An oven's operator works it from one panel on the cabinet's front. Datum: the bay's centre, seen from the front; right and up are positive.
- The bay is 500 x 196 mm. The frame behind takes two tapping screws of 4.2 mm at ±235, -4.
- Temperature controller, cutout 45.3 mm square: -102, -14.
- Potentiometer, bush 10 mm: -52, +2.
- Three rocker switches, cutout 22 x 28 mm: -19, +4; -19, -40; -56, -40.
- The breaker stands on its own rail behind; its nose, 54 x 45 mm, comes through at +110, -5.
- The snap-in devices grip 2 mm, of which a label takes 0.5 mm.
- An M6 earth stud is welded on behind, at -205, +51.
- It must come off from the front for wiring. Finger loads only.
- 300 a year.

The snap-in devices settle the thickness: they grip 2 mm and the label takes 0.5 mm, so the sheet is 1.5 mm. DC01 is easy to cut and coat, and takes the welded earth stud.

A flat plate of 498 x 194 mm leaves 1 mm all round in the bay. Two 4.5 mm holes match the frame's screws, which is enough for finger loads and quick to undo.

Controller and switches get their stated cutouts, and the potentiometer a 10.4 mm hole. The breaker isn't fixed to the panel, so its opening is 56 x 48 mm: 1 mm free at each side and 1.5 mm above and below, to absorb the tolerance between rail and panel.

All openings are laser cut in one setting, so their spacing is right. The stud goes on before powder coating and is masked, which keeps its contact bare.

CAD program (build123d, mm):

```python
"""Control panel."""

from build123d import *

X, Y, Z = Vector(1, 0, 0), Vector(0, 1, 0), Vector(0, 0, 1)
SIDES = (-1, 1)
CUT = Mode.SUBTRACT
SHEET = 1.5
CLEAR = {3: 3.4, 4: 4.5, 5: 5.5, 6: 6.6, 8: 9, 12: 13}
CAB_H = 196
CAB_Z = 361
BAY_L = 500
PANEL_L, PANEL_H, PANEL_Z, PANEL_SCREW_X, PANEL_SCREW_Z = BAY_L - 2, CAB_H - 2, CAB_Z + CAB_H / 2, 235, 455
CONTROLLER_AT, CONTROLLER_CUTOUT = (-102, 445), 45.3  # meter 48 cutout
KNOB_AT = (-52, 461)
POT_BUSH = 10
ROCKERS_AT, ROCKER_CUTOUT = [(-19, 463), (-19, 419), (-56, 419)], (22, 28)  # conveyor, blowers, heat
BREAKER_AT = (110, 454)
BREAKER_W = 54
BREAKER_NOSE = 45


def rounds(axis, places, d, span, mode=Mode.ADD):
    """Cylinders along X, Y or Z over span; places are their other two coordinates, in the order x, y, z."""
    k = (X, Y, Z).index(axis)
    with Locations([Plane((*p[:k], sum(span) / 2, *p[k:]), z_dir=axis).location for p in places]):
        Cylinder(d / 2, abs(span[1] - span[0]), mode=mode)


def holes(axis, places, d, span):
    rounds(axis, places, d, span, CUT)


def control_cutouts(origin, thick, more=0):
    """Cuts the holes of controller, potentiometer and rockers, larger by more, into a sheet whose origin lies at origin (x, z)."""
    with BuildSketch() as cutouts, Locations((-origin[0], -origin[1])):
        with Locations(CONTROLLER_AT):
            Rectangle(CONTROLLER_CUTOUT + more, CONTROLLER_CUTOUT + more)
        with Locations(KNOB_AT):
            Circle((POT_BUSH + 0.4 + more) / 2)
        with Locations(ROCKERS_AT):
            Rectangle(*(size + more for size in ROCKER_CUTOUT))
    extrude(cutouts.sketch, thick, mode=CUT)


with BuildPart() as panel:
    with BuildSketch():
        RectangleRounded(PANEL_L, PANEL_H, 2)
        with Locations((BREAKER_AT[0], BREAKER_AT[1] - PANEL_Z)):
            Rectangle(BREAKER_W + 2, BREAKER_NOSE + 3, mode=CUT)
    extrude(amount=SHEET)
    control_cutouts((0, PANEL_Z), SHEET)
    holes(Z, [(s * PANEL_SCREW_X, PANEL_SCREW_Z - PANEL_Z) for s in SIDES], CLEAR[4], (0, SHEET))

result = panel.part
```
